The shawl of a costume doll is closed on the chest by a brass-coloured ornament, which also has to hold it there for good. Two ends of the shawl meet edge to edge behind it, 0.2 mm apart. Measured inward from the shawl's front face: shawl and bodice, with 2.1 mm holes, take up 1.1 mm; then comes a 1.97 mm hole in a polystyrene boss, open at its far end at 6.4 mm; a steel plate of the motor stands at 7.1 mm. The doll is shaken at up to 3,400 rpm while she dances, and fingers will pick at the ornament. We make 50,000 dolls a year and want no glue here.

It has to look like brass and grip plastic, so I make it from brass wire in two heading blows: one reduces the shank, the other upsets the head. There is almost no waste.

The head is a dome 8 mm across and 3 mm high with a 0.5 mm rim. Its flat underside covers 3 mm of cloth on each side of the shank, enough to catch both ends of the shawl.

The shank is 2 mm thick, 0.03 mm more than the hole, and gets a knurl that bites into the polystyrene. At 6.4 mm long it uses the boss's whole depth and still stops 0.7 mm short of the motor's plate. A 0.5 mm point leads it through both cloths and into the hole.

The model, in build123d:

```python
"""Stud."""

from build123d import *

POINT = 0.5
STUD_R = 4
STUD_HEIGHT = 3
STUD_RIM = 0.5
STUD_SHANK_D = 2
STUD_SHANK = 6.4

with BuildPart() as stud:
    with BuildSketch(Plane.XZ):
        with BuildLine():
            rise, r = STUD_HEIGHT - STUD_RIM, STUD_SHANK_D / 2
            RadiusArc((STUD_R, STUD_RIM), (0, STUD_HEIGHT), -(STUD_R ** 2 + rise ** 2) / (2 * rise))
            Polyline((0, STUD_HEIGHT), (0, -STUD_SHANK), (r - POINT, -STUD_SHANK), (r, POINT - STUD_SHANK), (r, 0), (STUD_R, 0), (STUD_R, STUD_RIM))
        make_face()
    revolve(axis=Axis.Z)

result = stud.part
```
